An armrest on our power wheelchair hangs on a lever at its inner side. Left like that, it would rock when the rider leans on the pad's outer edge. This part is the outer support.

All sizes start from the armrest's axle, a 12 mm pin on which the part turns with the armrest. Two M8 screws, 82 and 118 mm forward and 51 mm up, clamp it to the outer face of the armrest's block. They go on into the inner lever, whose middle plane is 29 mm farther in.

With 555 N on the pad's outer edge, 60 mm outboard of the lever, the pin loads this part with 555 × 60 / 29 = 1.15 kN, up or down. The armrest's stop acts on the lever only. Six a year.

The part is a short bent lever, held at the two screws and loaded at the pin. It is weakest at the rear screw, 82 mm forward of the pin, where 1.15 kN gives 94 N m. There I have 23 mm of width in 8 mm plate, less the screw's 9 mm hole: W = 8 × (23.1³ - 9³) / (6 × 23.1) = 669 mm³, so 141 MPa. 6061-T6 yields at about 240, and there is no weld to soften it.

The outline wraps the pin with a 13 mm radius and the screws with 12. A 20 mm hollow under the screws rounds the inner corner, where a sharp one would crack.

The pin's hole is reamed to 12 mm, so the armrest does not rattle. The screws pass through 9 mm holes, which let the strut settle on the pin before they are tightened. It is laser-cut, then drilled and reamed in a jig.

CAD program (CadQuery, mm):

```python
"""Armrest strut."""

import math
import cadquery as cq


def polar(radius, angle, centre=(0, 0)):
    return (centre[0] + radius * math.cos(math.radians(angle)), centre[1] + radius * math.sin(math.radians(angle)))


CLEAR = {3: 3.4, 4: 4.5, 5: 5.5, 6: 6.6, 8: 9, 10: 11}
LEAD_IN = 0.5
PIN = 12  # ISO 7379 shoulder screws are the pins of levers and actuators
STRUT_T = 8
ARMREST_BOLTS = [(-118, 51), (-82, 51)]


def wrap(*circles):
    """An outline that runs anticlockwise round circles (x, y, radius): a negative radius is a hollow."""
    normals, cuts = [], []
    for a, b in zip(circles, circles[1:] + circles[:1]):
        normals.append(math.degrees(math.atan2(b[1] - a[1], b[0] - a[0]) - math.acos((a[2] - b[2]) / math.dist(a[:2], b[:2]))))
    for k, (x, y, r) in enumerate(circles):
        turn = (normals[k] - normals[k - 1]) % 360 - (360 if r < 0 else 0)
        cuts.append([polar(r, normals[k - 1] + turn * f, (x, y)) for f in (0, 0.5, 1)])

    start, middle, end = cuts[0]
    outline = cq.Workplane("XY").moveTo(*start).threePointArc(middle, end)
    for start, middle, end in cuts[1:]:
        outline = outline.lineTo(*start).threePointArc(middle, end)
    return outline.close()


strut = wrap((0, 0, 13), (*ARMREST_BOLTS[1], 12), (*ARMREST_BOLTS[0], 12), (-92, 22, -20)).extrude(STRUT_T)

# H7 hole right through, with a lead-in at both mouths
strut = (
    strut.faces(">Z").workplane(origin=(0, 0, 0))
    .hole(PIN)
    .edges(cq.selectors.RadiusNthSelector(0))
    .chamfer(LEAD_IN)
)

strut = (
    strut.faces(">Z").workplane(origin=(0, 0, 0))
    .pushPoints(ARMREST_BOLTS)
    .hole(CLEAR[8])
)

result = strut
```
